Rain and hose water must stay out of the terminal space on top of an outdoor motor, at -20 to 60 °C. The space is closed by a round cover whose open edge is a ring of 79.6 mm inside and 84.8 mm outside diameter. It faces a flat, painted plate. Metal posts stop the cover 1.6 mm above that plate, and a rim of 78.8 mm diameter, 3.5 mm high, stands on the plate just inside the joint. Design the seal for this gap, for 6,000 motors a year.

The gap is fixed by metal, so the seal only has to fill it with some pressure. I take 2 mm EPDM, squeezed to 1.6 mm. That is 20%, enough to take up paint and casting unevenness without a heavy load on the cover's screws.

It is a plain ring, 84.8 mm outside to match the cover's edge and 78.8 mm inside to match the rim. The rim centres it and keeps it from creeping inwards when squeezed. The band is 3 mm wide, the least that a steel-rule die cuts cleanly, and it covers the whole 2.6 mm edge of the cover. A flat ring from sheet needs no mould.

Nitrile is the wrong rubber here. The ring's outer edge lies open to the weather, and ozone and sunlight crack plain nitrile under strain, so the joint would leak in time. EPDM stands weather, water and -20 to 60 °C; the terminal space holds no oil that could swell it.

The part in FreeCAD (millimetres):

```python
"""Motor gasket."""

import FreeCAD as App
import Part
from FreeCAD import Vector

HOOD_GASKET = 2  # EPDM sheet: the outer edge lies open to the weather
HOOD_D = 84.8
RIM_D = HOOD_D - 6

bore = RIM_D
d = HOOD_D
height = HOOD_GASKET

result = Part.makeCylinder(d / 2, height).cut(Part.makeCylinder(bore / 2, height))
Part.show(result)
```
